A wheel drive of about 100 g lies in a pocket under a small robot, against ribs above it. A cover closes the pocket from below. Something must keep the drive pressed up against its ribs, so that it does not rattle.

- The drive's motor is a steel cylinder, 24.4 mm across and 30.8 mm long, lying level.
- Its lowest line is 1.8 mm above the cover's flat inner face. Tolerances may change this by 0.3 mm.
- Upward force: at least 5 N, five times the drive's weight, and no more than 20 N, so that the cover does not bow.
- The cover's face is 26 mm wide there.
- The part must stay on the cover when the cover is taken off.
- Motor warmth and fine dust are present.
- 100,000 a year.

The gap varies by 0.3 mm, so a hard rib would either rattle or jam. A soft pad takes up the difference. It is cut from self-adhesive sheet of firm closed-cell foam, so it needs no mould and stays on the cover.

The sheet is 3 mm thick in a gap of 1.8 mm, a squeeze of 1.2 mm under the motor's lowest line. The round can touches the pad over a strip 10.6 mm wide, with a mean squeeze of about 0.8 mm, roughly a quarter. At that squeeze the foam gives about 60 kPa. Over 10.6 x 16 mm this makes 10 N, in the middle of the allowed range.

The pad is 12 mm wide, just more than the contact, and 16 mm long. Its corners are rounded by 1 mm, so they do not lift.

CAD program (build123d, mm):

```python
"""Wheel pad."""

from build123d import *

WHEEL_PAD = (16, 12, 3)


def plates(points, w, h, r=0, plane=Plane.XY):
    with BuildSketch(plane) as sketch:
        with Locations(*points):
            RectangleRounded(w, h, r) if r else Rectangle(w, h)
    return sketch.sketch


def plate(w, h, r=0, x=0, y=0):
    return plates([(x, y)], w, h, r)


def level(edges, *heights):
    """Those of the edges that lie level at one of these heights."""
    return edges.filter_by(lambda edge: any(all(abs((edge @ t).Z - z) < 0.001 for t in (0, 0.3, 0.7)) for z in heights))


def prism(sketch, z0, z1, draft=0, mode=Mode.ADD, end=0):
    """Extrudes a sketch on XY from z0 to z1, up or down, narrowing on the way by the draft; end is the radius of the edges at z1."""
    with BuildPart() as solid:
        extrude(sketch, abs(z1 - z0), taper=draft)
        if end:
            fillet(level(solid.edges(), abs(z1 - z0)), end)
    return add(Pos(0, 0, z0) * (solid.part if z1 > z0 else solid.part.mirror(Plane.XY)), mode=mode)


with BuildPart() as pad:
    prism(plate(*WHEEL_PAD[:2], 1), 0, WHEEL_PAD[2])

result = pad.part
```
